One side of a moving gantry stands on this piece, which rides on two rail blocks. 60 a year.

x outward from the rail, y rearward from the front block's centre, z up from the block tops.

- Blocks at y 0 and 320, each with four M6 threads on a 35 x 35 square.
- A 12 mm steel wall is welded on top along x 0, y −65 to 373; two 12 mm ribs at y −49 and 102 run from it to x 130.
- Rack pinion, 54 over its teeth, lowered through at (72, 180); its motor plate takes M6 screws at ±38, ±55 from there.
- Cables, a bundle 45 across, rise at (92, 280).
- A chain post takes M5 screws at (101, 340) and (101, 360).
- A front cover takes M4 screws at x 75 and 115, z 10.

Loads: 2.3 kN down, 900 N drive thrust, 2.7 kN at peak. The blocks need a flat seat.

Everything on this side of the gantry meets here, and welding the wall and ribs on will pull the piece out of flat. It is therefore S235, milled to 162 x 438 x 22 mm, and its sole is faced down to the finished 20 mm after welding. The blocks then sit on a true surface.

Eight M6 screws hold the blocks from above, with heads sunk 6.5 mm and 13.5 mm of steel left beneath. The wall runs between their two rows. Its face is 6 mm from the edge of the outer counterbores, which leaves room for a 5 mm fillet weld.

A 58 mm hole lets the 54 mm pinion down with its motor already mounted. A second one of the same size takes the cables, with 44 mm of metal between the two. The motor plate and the chain post screw into threads in the shoe, so nothing needs a nut below, where the rail and rack are. The front cover's M4 threads sit at mid-thickness in the edge.

The part in build123d (millimetres):

```python
"""Right shoe, in the machine's coordinates: the brief's zero lies at (1230, 440, 735).
Its sole is faced after welding, with the gantry side lying upside down on its top face, where the gantry's beam will rest."""

import math
from build123d import *

CLEAR = {3: 3.4, 4: 4.5, 5: 5.5, 6: 6.6, 8: 9}
SINK = {3: 6.5, 4: 7.5, 5: 9.5, 6: 11, 8: 14}
GUIDES = {25: (23, 22, 7, 11, 9, 40, 48, 84, 35, 35, 6, 8), 20: (20, 17.5, 6, 9.5, 8.5, 30, 44, 77.5, 36, 32, 5, 6), 15: (15, 15, 4.5, 7.5, 5.3, 28, 34, 61.4, 26, 26, 4, 5)}
SEAT_T = 3
TUBE_H = 80
HIGH_Z = 640
FRAME_TOP = HIGH_Z + TUBE_H / 2
MOTOR_PLATE_SCREWS = [(x, y) for x in (-38, 38) for y in (-55, 55)]
PAD_T = 12
Y_RAIL_Z = FRAME_TOP + PAD_T + SEAT_T
Y_RAIL_X = 1230
Y_BLOCK_YS = (440, 760)
Y_PINION = (1302, 620)
GANTRY_Y = (375, 813)
SHOE_Z = (Y_RAIL_Z + GUIDES[25][5], Y_RAIL_Z + GUIDES[25][5] + 20)
SHOE_CABLE_HOLE = (1322, 720)
SHOE_COVER_SCREWS = [(x, sum(SHOE_Z) / 2) for x in (1305, 1345)]
LINK_PITCH = 75
Y_CHAIN_AT, Y_CHAIN_RUNS = (1341, 1215, 354), (2, 7)
CHAIN_SCREWS = [(-40, -10), (-60, -10)]
CUT = Mode.SUBTRACT


def both(half, middle=0):
    return middle - half, middle + half


def about(centres, pattern):
    return [(a + u, b + v) for a, b in centres for u, v in pattern]


def across(axis, span):
    return {"X": Plane.YZ.offset(min(span)), "Y": Plane.XZ.offset(-max(span)), "Z": Plane.XY.offset(min(span))}[axis]


def oblong(us, vs, radius=0):
    return [(us[0], vs[0], radius), (us[1], vs[0], radius), (us[1], vs[1], radius), (us[0], vs[1], radius)]


def prism(axis, corners, span, mode=Mode.ADD, at=((0, 0),)):
    """Sketches an outline, whose corners may carry a radius, and extrudes it at each place."""
    with BuildSketch() as outline:
        Polygon(*[c[:2] for c in corners], align=None)
        for corner in corners:
            if len(corner) > 2 and corner[2]:
                fillet(outline.vertices().sort_by_distance((*corner[:2], 0))[0], corner[2])
    plane = across(axis, span)
    with BuildSketch(plane) as pattern:
        with Locations(*at):
            add(outline.sketch)
    extrude(pattern.sketch, amount=abs(span[1] - span[0]), dir=plane.z_dir, mode=mode)


def boss(axis, places, d, span, mode=Mode.ADD):
    plane = across(axis, span)
    with BuildSketch(plane) as circles:
        with Locations(*places):
            Circle(d / 2)
    extrude(circles.sketch, amount=abs(span[1] - span[0]), dir=plane.z_dir, mode=mode)


def drill(axis, places, d, span):
    boss(axis, places, d, span, CUT)


def counterbore(axis, places, thread, span, depth=None):
    """Clearance holes for cap screws whose heads sink in at the span's first end."""
    drill(axis, places, CLEAR[thread], span)
    drill(axis, places, SINK[thread], (span[0], span[0] + math.copysign(depth or thread + 0.5, span[1] - span[0])))


def block_screws(size):
    along, wide = GUIDES[size][8:10]
    return [(u, v) for u in both(along / 2) for v in both(wide / 2)]


def y_post_screws():
    end = Y_CHAIN_AT[1] + LINK_PITCH * (Y_CHAIN_RUNS[0] - Y_CHAIN_RUNS[1])
    return [(Y_CHAIN_AT[0] + v, end + u) for u, v in CHAIN_SCREWS]


with BuildPart() as shoe:
    prism("Z", oblong((1203, 1365), GANTRY_Y, 3), SHOE_Z)
    counterbore("Z", about([(Y_RAIL_X, y) for y in Y_BLOCK_YS], block_screws(25)), 6, SHOE_Z[::-1])
    drill("Z", [Y_PINION], 58, SHOE_Z)
    drill("Z", about([Y_PINION], MOTOR_PLATE_SCREWS), 6, SHOE_Z)
    drill("Z", y_post_screws(), 5, SHOE_Z)
    drill("Z", [SHOE_CABLE_HOLE], 58, SHOE_Z)
    drill("Y", SHOE_COVER_SCREWS, 4, (GANTRY_Y[0], GANTRY_Y[0] + 12))

result = shoe.part
```
